- Drives a ball slide from a finger knob. One degree of turn may move it at most 1 µm, and it must stay where it is set.
- Datum: the inner face of the screw's bracket.
- Thrust washer on that face: 4.1 mm bore, 7 mm outside, 1 mm thick.
- Outward: an 11 mm wall with a 4.3 mm hole, and in its outer end a bush of 3.98 mm bore, from 7.8 to 13.1 mm out. The knob's blind 4 mm bore runs from 13.6 to 17.6 mm out, and the screw's end must meet its floor. An M3 set screw enters 15.9 mm out.
- Inward: a brass nut, 3/16-100 UNS, 7.5 mm long. Its near face travels from 2.5 mm, where the screw must stop it, to 15.2 mm. The pocket ends at 22.7 mm.
- The deck lies 4 mm below the axis.
- Loads: 4 to 13 N outward; an estimated 1.7 kN at the far stop.
- Greased, room air. Yearly need: 1,000.

The nut's 100-per-inch thread moves the slide 0.254 / 360 = 0.71 µm per degree, inside the 1 µm limit. Its lead angle is about 1°, so a 13 N pull cannot turn the screw back.

The screw is turned from 303 stainless, which cuts cleanly, resists rust and runs well in brass. A collar 7 mm across and 1.5 mm thick bears on the thrust washer and stops the nut at the near end. It clears the deck by 0.5 mm; an 8 mm collar would touch.

Beyond the collar the screw is 19 mm long. It ends 1.2 mm before the pocket does and still fills about 6 mm of the nut at full travel. The smallest section under the stop load is the 4.3 mm thread relief: 1,700 / 14.5 = 117 MPa.

The 3.95 mm journal runs in the bush with 0.03 mm of play. It is 18.6 mm long from the collar, so its end meets the floor of the knob's bore. A milled flat on the last 4 mm takes the set screw.

The model, in build123d:

```python
"""Lead screw. Origin on the collar's thrust face, 1 mm inward of the bracket's inner face; z points outward, to the knob."""

from build123d import *

UP = (Align.CENTER, Align.CENTER, Align.MIN)
DOWN = (Align.CENTER, Align.CENTER, Align.MAX)
AHEAD = (Align.MIN, Align.CENTER, Align.MIN)
LEAD_D = 4.76
RELIEF = {2: (1.4, 1.2), 2.5: (1.9, 0.8), 4: (2.9, 1.5), 5: (3.7, 1.5), 6: (4.8, 1.5), LEAD_D: (4.3, 1.5)}  # diameter, width
BRACKET_L = 7
LEAD_L = 19
JOURNAL_D, SHAFT_FLAT, SHAFT_FLAT_L, SHAFT_CHAMFER = 4, 0.4, 4, 0.6
JOURNAL_PLAY = 0.05
COLLAR_D = 7
COLLAR_H = 1.5
THRUST_T = 1
BOSS_L = 4
DRAG_T = 1.6
SHIM_T = 0.2
WAVE_H = 0.8
HUB_AT = DRAG_T + SHIM_T + WAVE_H
HUB_GRIP = 4
BRACKET_WALL = BRACKET_L + BOSS_L


def stud(d, length):
    """An outside thread with its relief and chamfer, down from the shoulder."""
    neck, width = RELIEF[d]
    with BuildPart() as piece:
        with Locations((0, 0, -width)):
            Cylinder(d / 2, length - width, align=DOWN)
        chamfer(piece.edges().sort_by(Axis.Z)[0], (d - neck) / 2)
        Cylinder(neck / 2, width, align=DOWN)
    return piece.part


wall = BRACKET_WALL
thread_length = LEAD_L

end = THRUST_T + wall + HUB_AT + HUB_GRIP
with BuildPart() as screw:
    Cylinder((JOURNAL_D - JOURNAL_PLAY) / 2, end, align=UP)
    chamfer(screw.edges().sort_by(Axis.Z)[-1], SHAFT_CHAMFER)
    Cylinder(COLLAR_D / 2, COLLAR_H, align=DOWN)
    with Locations((0, 0, -COLLAR_H)):
        add(stud(LEAD_D, thread_length))
    with Locations((JOURNAL_D / 2 - SHAFT_FLAT, 0, end - SHAFT_FLAT_L)):  # flat for the knob's set screw
        Box(SHAFT_FLAT, JOURNAL_D, SHAFT_FLAT_L, align=AHEAD, mode=Mode.SUBTRACT)

result = screw.part
```
